The carriage rolls a vacuum valve's gate along a case 91 × 23 mm inside, then lifts it through four toggles 4 mm thick. From the centre of the toggle pins in plan and the case's middle plane, with x forward, it holds 3 mm toggle pins at x ±10, 4.8 mm down, toggles at y ±23.5, 6 mm wide and leaning up to 40° forward; 5 mm axles for 22.5 mm wheels at x ±34, 0.25 mm down, wheels at y 35.3 to 41.3; upright 3 mm pins for 10 mm side rollers at x ±18.5, y ±40.2; an upright 4 mm pin at x −36 for a 4 mm drive tongue swinging up to 39°; and two springs at y ±10, pulling rearward from x 15, 5.25 mm down. The folded gate's underside, 60 mm wide, rests 1.5 mm below the middle plane; its 66 mm disc stays 4.3 mm above that plane. The toggles press down with 1,050 N in all, in high vacuum; 400 a year.

All these axes must agree for the gate to rise square, so I mill the frame from one block of 304 and ream the holes, with no weld to pull it.

Two rails carry the toggles. Each is 13 mm wide and 7.5 mm deep, with a 4.4 mm slot in which the toggles swing. Half the load, 525 N, sits at ±10 mm between wheels at ±34 mm, so the moment is 262 × 24 = 6,300 N·mm. Beside the slot and pin hole that makes about 90 MPa.

The rails' top is the deck on which the folded gate lands. A window between them leaves room for the springs, which are held in a 7 mm bar across the front.

Arms 6 mm thick reach out to the axles, and lugs hold the side rollers from above. At the rear a full-height block has a 4.6 mm slot for the drive tongue. Inside corners have a 2.2 mm radius for the cutter.

The part in CadQuery (millimetres):

```python
"""Carriage."""

from math import cos, hypot, radians, sin
import cadquery as cq

PORT_X = 133
SEAT_H = 0.5
CASE_H = 28
WALL = 2.5
WALL_Z = CASE_H / 2 - WALL
SEAT_Z = WALL_Z - SEAT_H
TONGUE_T = 4
FORK_ROOM = 5.8
PLAY = 0.1
LINK_PIN = 4
SMALL_PIN = 3
AXLE_D = 5
BACK_Z, RAIL_Z, BLOCK_Z = -9, -1.5, 4
RAIL_IN, RAIL_OUT, FRAME_X, WINDOW_X, WAIST_X, AFT_X, ARM_X, ARM_CHAMFER = 17, 30, 25, 18, 15, -41, 39, 2
ARM_IN, ARM_OUT, DECK_Y, NOTCH_W, NOTCH_X, CORNER_R = 29, 35, 32, 5, -29, 2.2
PULL_X, FORK_D, FORK_L = -36, 32, 6
WHEEL_X = 34
WHEEL_D = 22.5
GUIDE_X, GUIDE_Y, LUG_W = 18.5, 40.2, 7
SMALL_BEARING = (3, 5.2, 10, 4)
SMALL_WASHER = (3.2, 7, 0.5)
TOGGLE_X = 10
TOGGLE_L = 8
TOGGLE_T = 4
TOGGLE_SHUT = 8
RAIL_SLOT = (-16, 20)
SLOT_W = TOGGLE_T + 4 * PLAY
SPRING_Y = 10
EYE_OUT = 2
EYE_NOTCH = (6, 1)
FORK_W = TONGUE_T + 6 * PLAY
TOGGLE_Y, WHEEL_Z = (RAIL_IN + RAIL_OUT) / 2, WHEEL_D / 2 - WALL_Z
LUG_Z = BACK_Z + SMALL_BEARING[3] + SMALL_WASHER[2]
DISC_T = 4.85
GATE_PIN_DROP = 3
POCKET_X = (-17, 22)
RIB_X = -24
GATE_PINS_X = -0.75
SEAT_GAP = 0.05  # from the shut gate to its seat, with every pin centred; the force of the gate's O-ring widens it by 0.17 of play and flex
GATE_Z = SEAT_Z - SEAT_GAP
DISC_Z = GATE_Z - DISC_T
GATE_PIN_Z = DISC_Z - GATE_PIN_DROP
EYE_AT = POCKET_X[0] - RIB_X + EYE_OUT
CARRIAGE_X = PORT_X + GATE_PINS_X - TOGGLE_L * sin(radians(TOGGLE_SHUT))
RAIL_PIN_Z = GATE_PIN_Z - TOGGLE_L * cos(radians(TOGGLE_SHUT))
SPRING_FORE = cq.Vector(CARRIAGE_X + FRAME_X - EYE_NOTCH[1] - EYE_AT, 0, (BACK_Z + RAIL_Z) / 2)
SIDES = (1, -1)


def both_sides(half):
    """Corners of an outline that is symmetric about x."""
    return *half, *[(x, -y) for x, y in reversed(half)]


def corners(body, *points):
    return body.edges("|Z").filter(
        lambda e: any(hypot(e.Center().x - x, abs(e.Center().y) - y) < 0.01 for x, y in points))


lug = (GUIDE_X - LUG_W / 2, GUIDE_X + LUG_W / 2)
height = BLOCK_Z - BACK_Z
back = cq.Workplane("XY", origin=(0, 0, BACK_Z))

frame = back.polyline(both_sides([
    (FRAME_X, ARM_IN), (ARM_X, ARM_IN), (ARM_X, ARM_OUT), (lug[1], ARM_OUT), (lug[1], GUIDE_Y + LUG_W / 2), (WAIST_X, GUIDE_Y + LUG_W / 2),
    (WAIST_X, RAIL_OUT), (-WAIST_X, RAIL_OUT), (-WAIST_X, GUIDE_Y + LUG_W / 2), (-lug[1], GUIDE_Y + LUG_W / 2), (-lug[1], ARM_OUT),
    (-ARM_X, ARM_OUT), (-ARM_X, ARM_IN), (NOTCH_X + CORNER_R, ARM_IN), (NOTCH_X + CORNER_R, ARM_IN - NOTCH_W), (AFT_X, ARM_IN - NOTCH_W),
])).close().extrude(height)
frame = corners(frame, (FRAME_X, ARM_IN), (lug[1], ARM_OUT), (-lug[1], ARM_OUT), (WAIST_X, RAIL_OUT), (-WAIST_X, RAIL_OUT),
                (NOTCH_X + CORNER_R, ARM_IN), (NOTCH_X + CORNER_R, ARM_IN - NOTCH_W)).fillet(CORNER_R)
frame = corners(frame, (ARM_X, ARM_IN)).chamfer(ARM_CHAMFER)

window = (
    cq.Workplane("XY", origin=((WINDOW_X - FRAME_X) / 2, 0, BACK_Z))
    .box(WINDOW_X + FRAME_X, 2 * RAIL_IN, height, centered=(True, True, False))
    .edges("|Z").fillet(CORNER_R)
)
rail_slots = (
    back.pushPoints([(sum(RAIL_SLOT) / 2, s * TOGGLE_Y) for s in SIDES])
    .slot2D(RAIL_SLOT[1] - RAIL_SLOT[0], SLOT_W)
    .extrude(height)
)
frame = frame.cut(window).cut(rail_slots)

# the deck on which the gate folds down
deck = (
    cq.Workplane("XY", origin=(CORNER_R / 2, 0, RAIL_Z))
    .box(2 * FRAME_X + CORNER_R, 2 * DECK_Y, BLOCK_Z - RAIL_Z, centered=(True, True, False))
    .edges("|Z").fillet(CORNER_R)
)
frame = frame.cut(deck)

# room for the side rollers
rollers = (
    cq.Workplane("XY", origin=(0, 0, LUG_Z - LUG_W))
    .pushPoints([(0, s * (ARM_OUT + LUG_W)) for s in SIDES])
    .box(2 * ARM_X, 2 * LUG_W, LUG_W, centered=(True, True, False))
)
frame = frame.cut(rollers)

# fork for the drive tongue
fork = (
    cq.Workplane("XY", origin=(PULL_X + FORK_ROOM - FORK_D / 2, 0, 0))
    .slot2D(FORK_L + FORK_D, FORK_D, 90)
    .extrude(FORK_W / 2, both=True)
)
frame = frame.cut(fork)

frame = frame.cut(back.pushPoints([(PULL_X, 0)]).circle(LINK_PIN / 2).extrude(height))
frame = frame.cut(back.rarray(2 * GUIDE_X, 2 * GUIDE_Y, 2, 2).circle(SMALL_PIN / 2).extrude(height))
frame = frame.cut(
    cq.Workplane("XZ")
    .pushPoints([(s * TOGGLE_X, RAIL_PIN_Z) for s in SIDES])
    .circle(SMALL_PIN / 2)
    .extrude(ARM_OUT, both=True)
)
for y in (ARM_OUT, -ARM_IN):
    frame = frame.cut(
        cq.Workplane("XZ", origin=(0, y, 0))
        .pushPoints([(s * WHEEL_X, WHEEL_Z) for s in SIDES])
        .circle(AXLE_D / 2)
        .extrude(ARM_OUT - ARM_IN)
    )

springs = [(s * SPRING_Y, SPRING_FORE.z) for s in SIDES]
front = cq.Workplane("YZ", origin=(FRAME_X, 0, 0))
frame = frame.cut(front.pushPoints(springs).circle(SMALL_PIN / 2).extrude(WINDOW_X - FRAME_X))
frame = frame.cut(front.pushPoints(springs).rect(EYE_NOTCH[0], height).extrude(-EYE_NOTCH[1]))

result = frame
```
